Design the inner piece that joins a robot's dome to its body. The datum is the middle of the dome's rim; up is the dome's axis.

The dome is pink polycarbonate, inside radius 37.4 mm, with its inner crown 26.4 mm up. A low frame there leaves 10.2 mm fore and aft and 32.2 mm across for you.

On the body, two ears 2 mm thick have inner faces 16 mm to each side. A 2.2 x 6.5 mm tapping screw comes in through each, 3.3 mm forward and 13 mm down. Six millimetres ahead of the screws is a flat plate whose top leans 8 degrees forward from the dome's axis. The dome must keep that angle though both screws lie on one line.

A child may lift the robot by the dome: 2 N. Keep it light. 30,000 a year, dry use.

Polycarbonate lets solvent cement join the bracket to the dome. The shape is an arch 10 mm wide and 1.6 mm thick that lies against the crown, with two 1.3 mm tabs hanging down between the ears.

Two screws on one line would let the head nod. Each tab's front edge therefore stands at 8 degrees and lies against the plate, 6 mm ahead of the screw. It meets the plate above and below the screw's height and so stops the nod both ways. Its lower corner, 17.9 mm down, is 8.67 mm forward of the datum, and its upper corner, 10.9 mm down, is 9.65 mm forward. Small errors count here: with the lower corner 0.06 mm further forward and the upper one 0.10 mm further back, the edge would stand at only 6.7 degrees and its rounded toe would reach 0.04 mm into the plate, so the dome would be held about 1.3 degrees too far forward. Nor is there play between edge and plate: a gap of 0.1 mm, met some 3 mm above and below the screw, would let the dome nod 0.1 / 3 = 0.033 rad, or 1.9 degrees, each way. The screws have 0.05 mm of play each way in the ears' 2.3 mm holes, so the dome can be pressed forward against the plate while they are tightened.

The screws reach 6.5 - 2 = 4.5 mm past the ears. The tabs are too thin for that, so a boss 5 mm across makes each one 4.5 mm deep, with a 1.85 mm pilot.

It is injection moulded on its side, parted along the middle of the arch. Arch and tabs have draft both ways from there, and slides form the screw holes.

The part in FreeCAD (millimetres):

```python
"""Dome bracket. In the dome's axes. Its tabs hang between the ears; their front edges butt on the chest plate, above and below the screws, and set the tilt."""

import math
import FreeCAD as App
import Part
from FreeCAD import Vector

RIGHT, LEFT = -1, 1
SIDES = (RIGHT, LEFT)
DRAFT = 0.5  # degrees, on ribs and bosses
LEAD_IN = 0.3
TAPPING_BOSS_D = 5
CHEST_U = 15.5
EAR_Y = 18
EAR_T = 2
SLOT_PLAY = 0.1
DOME_R, DOME_H = 38.5, 27.5  # a cap of a sphere
DOME_T = 1.1  # thin, since weight behind the landing heel tips the walker
DOME_SCREW, DOME_TILT = (9.5, 61), 8
DOME_EYE = (3.3, -13)  # the screw's place, from the middle of the rim
BRACKET_W, BRACKET_T, BRACKET_ARCH_T, BRACKET_BOSS_L = 10, 1.3, 1.6, 4.5  # an arch with two tabs, cemented into the dome
BRACKET_PILOT = 1.85  # polycarbonate takes a wider pilot than ABS
BRACKET_Y, BRACKET_END = EAR_Y - EAR_T, CHEST_U - DOME_SCREW[0] - SLOT_PLAY  # the tabs' outer faces; their lower and rear edges, from the screw


def polar(length, angle, start=(0, 0)):
    return start[0] + length * math.cos(math.radians(angle)), start[1] + length * math.sin(math.radians(angle))


def rounded(corners, y):
    """An outline through corners (x, z, radius), at y."""
    points = [Vector(x, y, z) for x, z, radius in corners]
    bends = []  # each corner's start, middle and end
    for i, point in enumerate(points):
        radius = corners[i][2]
        if radius:
            back = (points[i - 1] - point).normalize()
            ahead = (points[(i + 1) % len(points)] - point).normalize()
            half = back.getAngle(ahead) / 2
            bends.append((point + back * (radius / math.tan(half)),
                          point + (back + ahead).normalize() * (radius / math.sin(half) - radius),
                          point + ahead * (radius / math.tan(half))))
        else:
            bends.append((point, point, point))
    edges = []
    for i, (start, middle, end) in enumerate(bends):
        edges.append(Part.LineSegment(bends[i - 1][2], start).toShape())
        if corners[i][2]:
            edges.append(Part.Arc(start, middle, end).toShape())
    return Part.Face(Part.Wire(edges))


def lead_in(d, mouth, inward, size=LEAD_IN):
    """The cone that eases a hole's mouth, the hole running inward."""
    return Part.makeCone(d / 2 + size, d / 2 - 0.1, size + 0.1, mouth, inward)


low, lean = DOME_EYE[1] - BRACKET_END, math.tan(math.radians(DRAFT))


def room_outline(x):
    """The room under the arch, cut at x; it widens both ways from x = 0."""
    grow = lean * abs(x)
    half_width = BRACKET_Y - BRACKET_T + grow
    arch_r = DOME_R - DOME_T - BRACKET_ARCH_T + grow
    corner_r = BRACKET_T - lean * BRACKET_W + grow
    middle = DOME_H - DOME_R
    corner_y = half_width - corner_r
    corner_z = middle + math.sqrt((arch_r - corner_r) ** 2 - corner_y ** 2)
    angle = math.degrees(math.atan2(corner_z - middle, corner_y))
    bend_y, bend_z = polar(corner_r, angle / 2, (corner_y, corner_z))
    top_y, top_z = polar(arch_r, angle, (0, middle))

    right_low, left_low = Vector(x, -half_width, -DOME_R), Vector(x, half_width, -DOME_R)
    right_side, left_side = Vector(x, -half_width, corner_z), Vector(x, half_width, corner_z)
    right_top, left_top = Vector(x, -top_y, top_z), Vector(x, top_y, top_z)
    return Part.Wire([
        Part.LineSegment(right_low, left_low).toShape(),
        Part.LineSegment(left_low, left_side).toShape(),
        Part.Arc(left_side, Vector(x, bend_y, bend_z), left_top).toShape(),
        Part.Arc(left_top, Vector(x, 0, middle + arch_r), right_top).toShape(),
        Part.Arc(right_top, Vector(x, -bend_y, bend_z), right_side).toShape(),
        Part.LineSegment(right_side, right_low).toShape(),
    ])


front = polar(CHEST_U - DOME_SCREW[0], -DOME_TILT, DOME_EYE)  # on the chest plate, since a gap would let the dome nod
toe, shoulder = (polar(along, 90 - DOME_TILT, front) for along in ((low + 1 - front[1]) / math.cos(math.radians(DOME_TILT)), BRACKET_END / 2))

# from the side
bracket = rounded([(0, low, 0), (*toe, 1), (*shoulder, 0), (BRACKET_W / 2, DOME_H / 2, 0), (BRACKET_W / 2, DOME_H, 0),
                   (-BRACKET_W / 2, DOME_H, 0), (-BRACKET_W / 2, DOME_H / 2, 0), (DOME_EYE[0] - BRACKET_END, low + 1, 1)],
                  -EAR_Y).extrude(Vector(0, 2 * EAR_Y, 0))

# the drafted outer faces, widest at x = 0
wide = BRACKET_Y + lean * DOME_EYE[0]
narrow = wide - lean * BRACKET_W
outer = Part.makePolygon([Vector(x, y, -DOME_R) for x, y in (
    (-BRACKET_W, -narrow), (0, -wide), (BRACKET_W, -narrow),
    (BRACKET_W, narrow), (0, wide), (-BRACKET_W, narrow), (-BRACKET_W, -narrow))])
bracket = bracket.common(Part.Face(outer).extrude(Vector(0, 0, 2 * DOME_R)))

# the dome's inside, with the sphere's seam turned down, clear of the arch
dome = Part.makeSphere(DOME_R - DOME_T)
dome.rotate(Vector(0, 0, 0), Vector(0, 1, 0), 90)
dome.translate(Vector(0, 0, DOME_H - DOME_R))
bracket = bracket.common(dome)

# under the arch
room = Part.makeLoft([room_outline(x) for x in (-BRACKET_W, 0, BRACKET_W)], True, True)
bracket = bracket.cut(room)

for side in SIDES:  # bosses for the screws
    inward = Vector(0, -side, 0)
    reach = DOME_EYE[0] + TAPPING_BOSS_D / 2
    boss = rounded([(0, DOME_EYE[1] - TAPPING_BOSS_D / 2 - lean * reach, 0), (reach, DOME_EYE[1] - TAPPING_BOSS_D / 2, 0.45 * TAPPING_BOSS_D),
                    (reach, DOME_EYE[1] + TAPPING_BOSS_D / 2, 0.45 * TAPPING_BOSS_D), (0, DOME_EYE[1] + TAPPING_BOSS_D / 2 + lean * reach, 0)],
                   side * (BRACKET_Y - BRACKET_T / 2)).extrude(inward * (BRACKET_BOSS_L - BRACKET_T / 2))
    bracket = bracket.fuse(boss).removeSplitter()
    mouth = Vector(DOME_EYE[0], side * (BRACKET_Y + lean * BRACKET_W), DOME_EYE[1])
    bracket = bracket.cut(Part.makeCylinder(BRACKET_PILOT / 2, BRACKET_Y, mouth, inward))
    bracket = bracket.cut(lead_in(BRACKET_PILOT, mouth, inward))

result = bracket
Part.show(result)
```
